A blower wheel throws air outward; this part collects it and leads it up to a filter. Origin: wheel axis; x right and y up, seen from the inlet, with the wheel turning anticlockwise.

- Wheel: 204 mm across, 2,800 rpm.
- Two flat side plates stand 64 mm apart and close the sides. Six M5 bolts clamp them: (-11, 124.75), (-147.75, -11), (11, -170.75), (192.75, 12), (192.75, 188.8), (89.25, 188.8).
- Outlet: 96 mm wide, from x 93 to 189, ending at y 216.8 under a foam gasket 18 mm wide all round.
- Flow 0.106 m³/s; pressure inside up to 845 Pa.
- Screw heads on the blower's feet reach up to y -192.
- Room air ahead of the fine filter, up to 85% humidity.
- 600 a year, without dedicated press tools.

Air joins the stream all round the wheel, so the passage must widen toward the outlet. From the cut-off onward, the clearance to the wheel grows from 9 mm to 19 above, 42 at the left, 65 below and 87 at the right.

Four arcs with inside radii of 109, 131, 154 and 176 mm make that curve, which a shop can roll or step-bend without a special tool. The cut-off is a 10 mm bend, so the stream meets a round nose.

The strip is 64 mm wide and has no holes. The bolts pass 0.25 mm outside it and locate it, and the side plates clamp its edges. Both ends turn out 18 mm to press on the gasket.

Sheet of 1 mm is stiff enough. The longest flat, between bolts 177 mm apart, carries 0.054 N/mm and bows 5 × 0.054 × 177⁴ / (384 × 210,000 × 5.3) = 0.6 mm.

Galvanised steel suits damp air that has yet to pass the filter.

The part in build123d (millimetres):

```python
"""Scroll wrapper."""

from build123d import *

SHEET = 1
OUTLET_FOAM_SET = 5.2
LOW_SEAM = 567
DECK_SEAT = 50
FAN_DECK = LOW_SEAM - DECK_SEAT / 2
FAN_Z = 320
SCROLL_W = 64
SCROLL_TOP, SCROLL_LEFT, SCROLL_BOTTOM, SCROLL_RIGHT, CUTOFF, THROAT = 122, -145, -168, 190, 92, 158
SCROLL_RADII = (10, 109, 131, 154, 176)
OUTLET_FLANGE = 18
OUTLET = FAN_DECK - OUTLET_FOAM_SET - FAN_Z
SAME = Pos()


def folded(path, t, radii=None):
    """The section of a folded sheet that lies to the left of path. radii: inside, one for each corner."""
    points = [Vector(*p) for p in path]
    ways = [(b - a).normalized() for a, b in zip(points, points[1:])]
    lefts = [Vector(-w.Y, w.X) for w in ways]
    other = [p + (a + b) * (t / (1 + a.dot(b))) for p, a, b in zip(points, lefts[:1] + lefts, lefts + lefts[-1:])]
    with BuildSketch() as section:
        Polygon(*points, *reversed(other), align=None)
        for k, r in enumerate(radii or [t] * (len(path) - 2), 1):
            turns_left = ways[k - 1].cross(ways[k]).Z > 0
            for corner, outside in ((points[k], turns_left), (other[k], not turns_left)):
                fillet(section.vertices().sort_by_distance(corner)[0], r + t * outside)
    return section.sketch


def fold(frame, path, t, span, radii=None):
    """A folded sheet: its section lies in the frame's XY and runs over span along the frame's Z."""
    extrude(frame * Pos(0, 0, span[0]) * folded(path, t, radii), span[1] - span[0], dir=Plane(frame).z_dir)


top = OUTLET - SHEET
path = [(CUTOFF - OUTLET_FLANGE, top), (CUTOFF, top), (CUTOFF, THROAT - CUTOFF), (THROAT - SCROLL_TOP, SCROLL_TOP),
        (SCROLL_LEFT, SCROLL_TOP), (SCROLL_LEFT, SCROLL_BOTTOM), (SCROLL_RIGHT, SCROLL_BOTTOM), (SCROLL_RIGHT, top),
        (SCROLL_RIGHT + OUTLET_FLANGE, top)]
with BuildPart() as sheet:
    fold(SAME, path, SHEET, (0, SCROLL_W), (SHEET, *SCROLL_RADII, SHEET))

result = sheet.part
```
